Three of the eight spring contacts in a Cat6A socket must cross over a neighbour to cancel crosstalk, which makes 1.5 million a year of this one. Measured from the jack's axis (x) and front face (depth), its tail enters a 0.7 mm hole at x 2.8 in a 1.0 mm circuit board whose front is at depth 11.5, one pitch of 1.02 mm to the side of the plug blade it serves; the neighbour, 0.35 mm thick and centred at x 4.5, steps the opposite way between depths 3.6 and 5.6. The plug enters below x 1.8 and stops at depth 8.5, the contact must press on its blade with about 1 N at a slope of 13 to 24 degrees for 750 matings, it carries 1 A, and its free tip rests in a 0.5 mm wide slot at depth 9.1.

A spring that also carries 1 A suits phosphor bronze. It is stamped from 0.35 mm strip in spring temper and plated gold over nickel, because the plug slides on it.

The contact runs forward at x 5.25, folds back near the front and slopes down at 23 degrees to its tip. A plug lifts it to about 14 degrees, within the range asked. The force is estimated at 1.1 N and the stress at 470 MPa, both to be tested.

Stress peaks at the fold, so the strip is 0.65 mm wide there, which still leaves 0.37 mm to the next contact. The sloping arm narrows to 0.45 mm, to fit the slot. Bends have an inside radius of 0.7 mm, twice the thickness.

The sideways step of 1.02 mm lies between depths 3.6 and 5.6, where the neighbour crosses. The gap between them is 5.25 - 4.5 - 0.35 = 0.4 mm. The tail measures 0.57 mm across its corners and enters the 0.7 mm hole freely.

CAD program (CadQuery, mm):

```python
"""Short contact."""

from math import radians, tan
import cadquery as cq

PITCH = 1.02
BACK = 10
LENGTH = 37.5
BOARD_FROM = 11.5
BOARD_THICK = 1
BOARD_END = BOARD_FROM + BOARD_THICK
TAIL_OUT = 0.5
CONTACT_T = 0.35
CONTACT_W = 0.45
CONTACT_ROOT_W = 0.65
CONTACT_R = 0.7
CONTACT_NOSE, CONTACT_NECK, CONTACT_TIP, CONTACT_LEG = 2.6, 3.8, 9.1, 10.6
CONTACT_FOLD, CONTACT_SLOPE, JOG_DEPTHS = 2.65, 23, (3.6, 5.6)  # spring temper; a plug lifts each against about 1.1 N, to a slope of 14 (TIA-1096-A: 13 to 24)
SHORT = (5.25, 2.8, PITCH)


def contact_path(run, row):
    """The corners of a contact's centre line, from tail to tip."""
    return [(row, BOARD_END + TAIL_OUT), (row, CONTACT_LEG), (run, CONTACT_LEG), (run, CONTACT_NOSE), (CONTACT_FOLD, CONTACT_NOSE),
            (CONTACT_FOLD - (CONTACT_TIP - CONTACT_NOSE) * tan(radians(CONTACT_SLOPE)), CONTACT_TIP)]


def bent_strip(z, path, radius, thick, wide):
    """Sweeps a strip along a path in x and depth, whose first leg runs straight to the front."""
    points = [cq.Vector(x, -depth, z) for x, depth in path]
    centre = cq.Wire.makePolygon(points).fillet(radius + thick / 2)
    return cq.Workplane("XZ", origin=points[0].toTuple()).rect(thick, wide).sweep(cq.Workplane(obj=centre))


def make_contact(run, row, jog):
    """A folded spring, wide at the fold where the stress is, whose run steps aside to its tail."""
    path, (front, rear) = contact_path(run, row), JOG_DEPTHS
    narrow, wide = CONTACT_W / 2, CONTACT_ROOT_W / 2
    spring = bent_strip(0, [(run, front), *path[3:]], CONTACT_R, CONTACT_T, CONTACT_ROOT_W)
    sides = (
        cq.Workplane("XZ", origin=(0, -CONTACT_NECK, 0))
        .pushPoints([(0, (1 + narrow) / 2), (0, -(1 + narrow) / 2)])
        .rect(2 * BACK, 1 - narrow)
        .extrude(LENGTH - CONTACT_NECK)
    )
    step = (
        cq.Workplane("YZ", origin=(run, 0, 0))
        .polyline([(-front, wide), (-rear, jog + wide), (-rear, jog - wide), (-front, -wide)])
        .close()
        .extrude(CONTACT_T / 2, both=True)
    )
    tail = bent_strip(jog, [*path[:3], (run, rear)], CONTACT_R, CONTACT_T, CONTACT_W)
    return spring.cut(sides).union(step).union(tail)


result = make_contact(*SHORT)
```
